A scrubbing roller in a pool robot is built from two hollow cores in line, and this piece joins them in the middle. Each core's mouth is an octagon 59.8 mm across flats inside, with 3 mm corners, closing by 0.6 degrees a side, and its inner edge has a 1.1 mm chamfer, which clears a fillet of 1 mm at the root of whatever plugs it; outside it is about 64 mm across flats, with holes for 2.9 x 13 mm screws on two opposite flats, 9 mm from the mouth. Foam fills each core from 18.5 mm in, and a fixed 12 mm axle runs through the centre without touching. Up to 7 N m passes from core to core, the roller has to fill with chlorinated water and let its air out, and the yearly need is 8,000.

The torque goes through the octagon, so the screws only keep the cores from sliding off. I mould the piece in acetal, which is stiff, takes up little water and holds a thread-forming screw.

A disc of 72 x 3 mm stands between the cores and stops both. From each face an eight-sided spigot reaches 18 mm in, just short of the foam. It has the mouth's own taper and is 0.04 mm larger, so it pushes in easily and is tight only when home. Its tip is chamfered by 0.7 mm.

The spigot's wall is 2.6 mm, which is little thread for a screw. Behind each screw stands a second wall, and the 13 mm screw bites in both. The pilot holes are radial and would need slides, so they are drilled in a jig.

The axle passes through a 13 mm hole, and four holes of 7 mm let water and air through the disc.

The part in build123d (millimetres):

```python
"""Coupler."""

from math import radians, tan
from build123d import *

DRAFT = 1
RIB_DRAFT = 0.6
BOSS_FILLET = 1
PILOT = {2.9: 2.3, 3.5: 2.8, 4.2: 3.4}  # for thread-forming screws
AXLE_D = 12
CORE_L, CORE_FLATS, CORE_BORE, CORE_R = 169.5, 66, 58, 5
SPIGOT_L, CORE_SCREW_AT = 18, 9
COUPLER_D = 72
COUPLER_T = 3
FLOOD_D = 7
FLOOD_R = 22.5


def slope(angle):
    return tan(radians(angle))


def rounded(length, width, radius, at=(0, 0)):
    with BuildSketch() as sketch:
        with Locations(at):
            RectangleRounded(length, width, radius) if radius else Rectangle(length, width)
    return sketch.face()


def octagon(flats, radius):
    with BuildSketch() as sketch:
        RegularPolygon(flats / 2, 8, major_radius=False, rotation=22.5)
        fillet(sketch.vertices(), radius)
    return sketch.face()


def drafted(face, z0, z1, draft=DRAFT):
    """The face at z0, narrowing toward z1."""
    with BuildPart() as part:
        extrude(face, amount=abs(z1 - z0), taper=draft)
    return Pos(Z=z0) * (part.part if z1 > z0 else part.part.mirror(Plane.XY))


def turned(points):
    """A profile of radii and heights, revolved about Z."""
    with BuildPart() as part:
        with BuildSketch(Plane.XZ):
            Polygon(*points, align=None)
        revolve(axis=Axis.Z)
    return part.part


def post(d, z0, z1, draft=0):
    """A round of diameter d at z0 that narrows toward z1, or widens if the draft is negative."""
    return turned([(0, z0), (d / 2, z0), (d / 2 - abs(z1 - z0) * slope(draft), z1), (0, z1)])


def notches(shape):
    """The edges where two faces meet in a sharp inside corner."""
    first, found = {}, []
    for face in shape.faces():
        for edge in face.edges():
            normal = face.normal_at(edge @ 0.5)
            if edge in first and normal.cross(edge % 0.5).dot(first[edge]) > 0.1 and normal.get_angle(first[edge]) > 30:
                found.append(edge)
            first[edge] = normal
    return ShapeList(found)


CORE_TAPER = CORE_L * slope(RIB_DRAFT)  # across flats, from the middle to an end


def core_screws(z):
    """Two radial places on opposite flats of a core, with Z pointing out."""
    flat = (CORE_FLATS - CORE_TAPER) / 2 + (CORE_SCREW_AT + 3) * slope(RIB_DRAFT)
    return [Rot(Z=turn) * Pos(0, flat, z) * Rot(X=-90) for turn in (0, 180)]


def spigot(z, way, wall=2.6):
    """The eight-sided plug that a core is pushed onto."""
    flats = CORE_BORE + CORE_TAPER + 0.04
    with BuildPart() as part:
        add(drafted(octagon(flats, CORE_R - 1.98), z, z + way * SPIGOT_L, RIB_DRAFT))
        chamfer(part.faces().sort_by(Axis.Z)[-1 if way > 0 else 0].edges(), 0.7)
        add(drafted(octagon(flats - 2 * wall, 2), z + way * SPIGOT_L, z, RIB_DRAFT), mode=Mode.SUBTRACT)
    return part.part


def disc(d, t):
    """A flat round with a rounded rim."""
    with BuildPart() as part:
        Cylinder(d / 2, t, align=(Align.CENTER, Align.CENTER, Align.MIN))
        fillet(part.edges().filter_by(GeomType.CIRCLE), 1.4)
    return part.part


COUPLER_HOLES = [*core_screws(-CORE_SCREW_AT), *core_screws(COUPLER_T + CORE_SCREW_AT)]
drilled = True

with BuildPart() as part:
    add(disc(COUPLER_D, COUPLER_T))
    add([spigot(0, -1), spigot(COUPLER_T, 1)])
    fillet(notches(part.part), BOSS_FILLET)
    for face, way in ((0, -1), (COUPLER_T, 1)):  # a second wall behind each screw
        end = face + way * (CORE_SCREW_AT + 4)
        with PolarLocations(0, 2):
            add(drafted(rounded(13, 6.4, 0, (0, CORE_BORE / 2 - 4)), face, end, RIB_DRAFT))
            add(drafted(rounded(8, 2.3, 1, (0, CORE_BORE / 2 - 2.8)), end, face, RIB_DRAFT), mode=Mode.SUBTRACT)
    Hole(AXLE_D / 2 + 0.5)
    with PolarLocations(FLOOD_R, 4, start_angle=45):
        add(post(FLOOD_D, 0, COUPLER_T), mode=Mode.SUBTRACT)
    if drilled:
        with Locations(*COUPLER_HOLES):
            add(post(PILOT[2.9], 0, -13), mode=Mode.SUBTRACT)

result = part.part
```
